Two toothed belts run along the side of a robot's wrist, in a room kept under slight air pressure against solvent vapour. Design its lid. The origin is the front pulley's axis, x runs back, and heights count from the lid's seating face.

- Seat: a rim 9 mm wide. Its outside is a half circle of 42 mm radius about the origin, then straight sides to x 266 mm, with 18 mm corners.
- Eight M4 threads in the rim: x 0, 75, 155 and 235 mm, y ±37.5 mm. A flat rubber gasket lies between.
- Belts and pulleys rise to 14.7 mm, within 21 mm of the centre line. Between the strands of the upper belt, at x 142.5 mm, the end of a motor's shaft rises to 15.2 mm.
- A coil of hoses passes 24 mm above the seat and must not catch on anything.
- Air at about 10 mbar must not leak past the screws.
- Knocks, solvent paint.
- 300 a year.

A hollow lid 308 mm long would waste most of a milled block, and 300 a year don't repay a die, so it is sand-cast in aluminium over one core. Only the seat, the holes and the gate's stub are machined.

The lid is 21 mm high, 3 mm under the hoses. With a 4 mm roof, the room inside is 17 mm high and clears the pulleys by 2.3 mm, and the motor's shaft by 1.8 mm. The sides lean 2° to leave the sand, and a 15 mm radius round the top lets hoses slide over it.

The screw heads sit in 10 mm counterbores, 6 mm above the seat. These would come close to the pressurised room, so a 20 mm boss stands round each, inside. It keeps at least 4.6 mm of metal there. On the outside the counterbores break out through the rounded side. At 8 mm above the seat the screw heads would stand 0.4 mm proud of it, where a hose could catch; at 6 mm they lie 0.2 mm below it, and M4 x 16 screws still fit. The sharp edges that the counterbores leave in the side are broken by 0.5 mm by hand, which the model leaves out. A shallow recess on one long side, between two screws, is where the gate is milled off.

CAD program (CadQuery, mm):

```python
"""Belt cover. Its seating face lies at z 66 here, and back is -x."""

import cadquery as cq


def grid_of(xs, ys):
    return [(x, y) for x in xs for y in ys]


DRAFT = 1.5
SIDE_RIM = 66
SIDE_BACK = -266
SIDE_HALF = 42
SIDE_RIM_W = 9
COVER_TOP = 87
COVER_WALL = 4
SIDE_COVER_AT = grid_of((-235, -155, -75, 0), (-37.5, 37.5))
SIDE_COVER_HOLE_D = 4.5
SIDE_COVER_HOLE_TOP = 75
SIDE_COVER_SINK_D = 10
SIDE_COVER_SINK_FLOOR = 72  # deep enough to keep the heads inside the rounded side; their edges are broken by 0.5 by hand, which isn't drawn
COVER_BOSS_D = 20  # inside the belt cover, between each counterbore and the purged room
COVER_GATE = (-115, SIDE_HALF - 0.4)


def level(z):
    return cq.Workplane("XY", origin=(0, 0, z))


def side_outline(z, inset):
    half, back, r = SIDE_HALF - inset, SIDE_BACK + inset, 18 - inset
    return (
        level(z)
        .moveTo(0, -half)
        .threePointArc((half, 0), (0, half))
        .lineTo(back + r, half)
        .tangentArcPoint((back, half - r), relative=False)
        .lineTo(back, -half + r)
        .tangentArcPoint((back + r, -half), relative=False)
        .close()
    )


bosses = (
    level(COVER_TOP)
    .pushPoints(SIDE_COVER_AT)
    .circle(COVER_BOSS_D / 2)
    .extrude(-(COVER_TOP - SIDE_RIM + 2), taper=DRAFT)
)

belt_cover_core = (
    side_outline(SIDE_RIM - 2, SIDE_RIM_W)
    .extrude(COVER_TOP - COVER_WALL - SIDE_RIM + 2, taper=10)
    .faces(">Z")
    .edges()
    .fillet(4)
    .cut(bosses)
)

belt_cover_blank = (
    side_outline(SIDE_RIM - 2, 0)
    .extrude(COVER_TOP - SIDE_RIM + 2, taper=2)
    .faces(">Z")
    .edges()
    .fillet(15)
)

below_rim = cq.Workplane("XY", origin=(SIDE_BACK / 2, 0, SIDE_RIM - 5)).box(400, 100, 10)

holes = (
    level(SIDE_RIM)
    .pushPoints(SIDE_COVER_AT)
    .circle(SIDE_COVER_HOLE_D / 2)
    .extrude(SIDE_COVER_HOLE_TOP - SIDE_RIM)
)
sinks = (
    level(SIDE_COVER_SINK_FLOOR)
    .pushPoints(SIDE_COVER_AT)
    .circle(SIDE_COVER_SINK_D / 2)
    .extrude(COVER_TOP - SIDE_COVER_SINK_FLOOR)
)

# where the gate is milled off
gate = (
    cq.Workplane("XY", origin=(COVER_GATE[0], COVER_GATE[1] + 9, SIDE_RIM))
    .box(56, 18, 6.5, centered=(True, True, False))
    .edges("|Z")
    .fillet(8)
)

result = (
    belt_cover_blank
    .cut(belt_cover_core)
    .cut(below_rim)
    .cut(holes)
    .cut(sinks)
    .cut(gate)
)
```
